Needed: 280,000 a year of the moving core for a small pilot magnet. It shuts an air supply seat above it when the coil is off and a vent seat below it when the coil is on.

Heights are from the vent seat's crown, in mm.
- Supply seat at 10.03. Both seats have a 0.6 hole and a rim 0.8 across; a rubber pad in each end of the core does the sealing.
- Travel: 0.15.
- The steel pole's face lies at −0.07.
- Guide: plastic flats 3.75 apart, up to 4.3. Above them a steel sleeve, bore 3.9, ends at 7.93.
- A return spring, 4.6 outside and 4.1 inside, stands on the sleeve and is 1.7 long when fitted. It gives 0.50 N.
- The chamber above the sleeve is 5.8 across.
- Moist air at 3 to 7 bar, −5 to 50 °C.
- It must let go when the current stops.

Flux has to run through this piece and moist air round it, so it is turned from stainless steel 430, which is magnetic and rust-resistant.

The stem is 3.6 mm across: 0.075 mm clear of the guide's flats and 0.15 mm clear of the steel sleeve, so only tipping brings steel together. The length is 10.03 − 0.15 = 9.88 mm. Turning scatter would eat into so short a lift, so pieces are graded by length and matched to their housings.

A brim of 4.8 mm, 0.4 mm thick, takes the spring's push. At 7 bar the supply seat pushes back with 0.385 mm² × 0.7 MPa = 0.27 N, against the spring's 0.50 N.

Each end has a pocket 1.3 mm wide and 0.8 mm deep for vulcanised rubber. That covers the 0.8 mm rim even with the side play.

A non-magnetic nickel coat, with the 0.07 mm left above the pole, keeps the piece from clinging when the current stops.

The model, in build123d:

```python
"""Armature, drawn shut against the supply seat; z = 0 lies 6.57 mm below the vent seat's crown. Graded by length and matched to its housing, for the lift. Its non-magnetic nickel keeps it from clinging to the pole."""

from build123d import *

VENT_Z = 6.57
SEAT_Z = 16.6
LIFT = 0.15
ARMATURE_D, ARMATURE_Z, BRIM_D, BRIM_Z, SEAL_PAD = 3.6, VENT_Z + LIFT, 4.8, 16.2, (1.3, 0.8)


def turned(*steps, bore=0):
    """A round piece about z from steps (diameter, z0, z1), given from below."""
    with BuildPart() as piece:
        with BuildSketch(Plane.XZ):
            rim = [(d / 2, z) for d, *zs in steps for z in zs]
            Polygon((bore / 2, rim[0][1]), *rim, (bore / 2, rim[-1][1]), align=None)
        revolve(axis=Axis.Z)
    return piece.part


def drilled(d, depth):
    return turned((d, 0, depth), (0.1, depth + 0.3 * (d - 0.1)))


ARMATURE = [(ARMATURE_D, ARMATURE_Z, BRIM_Z), (BRIM_D, BRIM_Z, SEAT_Z)]
SEAL_PADS = Pos(0, 0, SEAT_Z) * Rot(X=180), Pos(0, 0, ARMATURE_Z)


def make_armature_seal():
    return drilled(*SEAL_PAD)


with BuildPart() as armature:
    add(turned(*ARMATURE))
    add([at * make_armature_seal() for at in SEAL_PADS], mode=Mode.SUBTRACT)

result = armature.part
```
